This ring carries the magnets of an external-rotor motor and closes their magnetic circuit. 10,000 a year are needed, with no money for a forming tool.

Outside, it is bonded into a flat-floored carrier cup, 14 mm deep, that takes 90 ±0.05 mm. Inside turns nothing but air and the magnets: the stationary core is 81 mm across. Between them go 42 block magnets, 5 mm wide, 2 mm thick and 10 mm long, with 0.4 mm edge radii, glued to the ring. Keep about 0.4 mm of air to the core and at least 0.05 mm for glue.

Each magnet sends about 1 T over its width, and half of that goes each way round the ring. The ring's own inertia may be 1,400 g cm² at most.

Before it is fitted, somebody will squeeze it across its diameter with 100 N. It must spring back, and it must not rust in a damp store.

Working outward from the core sets the bore: 40.5 mm radius, 0.4 mm of air, a 2 mm magnet and 0.1 mm of glue behind its flat back make 43 mm. The bore is therefore 86 mm, and a 2 mm wall is left inside the 90 mm seat.

That wall is enough. Half a magnet's flux, 2.5 mm at 1 T, becomes 1.25 T in the steel. A 100 N squeeze bends the ring with 0.318 × 100 × 44 = 1,400 N mm, or 150 MPa, and S355 springs back from that. The ring weighs 60 g and has about 1,170 g cm² of inertia.

It is turned from tube, which needs no special tool, with bore and outside cut in one chucking so that they run true to each other. The height is the cup's 14 mm. Chamfers of 0.3 mm on all four edges lead the ring into the cup and the magnets into the ring. A thin black electrocoat keeps off rust, and both diameters are turned with room for it.

The model, in FreeCAD:

```python
"""Rotor ring. Back iron of the magnets."""

import FreeCAD as App
import Part
from FreeCAD import Vector

RING_OD = 90  # seat for the host's carrier, +-0.05 over the coat
RING_ID = 86  # seat for the magnets, over the coat
RING_H = 14
RING_CHAMFER = 0.3

r_in = RING_ID / 2
r_out = RING_OD / 2

wall = Part.makePolygon([
    Vector(r_in + RING_CHAMFER, 0, 0),
    Vector(r_out - RING_CHAMFER, 0, 0),
    Vector(r_out, 0, RING_CHAMFER),
    Vector(r_out, 0, RING_H - RING_CHAMFER),
    Vector(r_out - RING_CHAMFER, 0, RING_H),
    Vector(r_in + RING_CHAMFER, 0, RING_H),
    Vector(r_in, 0, RING_H - RING_CHAMFER),
    Vector(r_in, 0, RING_CHAMFER),
    Vector(r_in + RING_CHAMFER, 0, 0),
])
ring = Part.Face(wall).revolve(Vector(0, 0, 0), Vector(0, 0, 1), 360)

result = ring
Part.show(result)
```
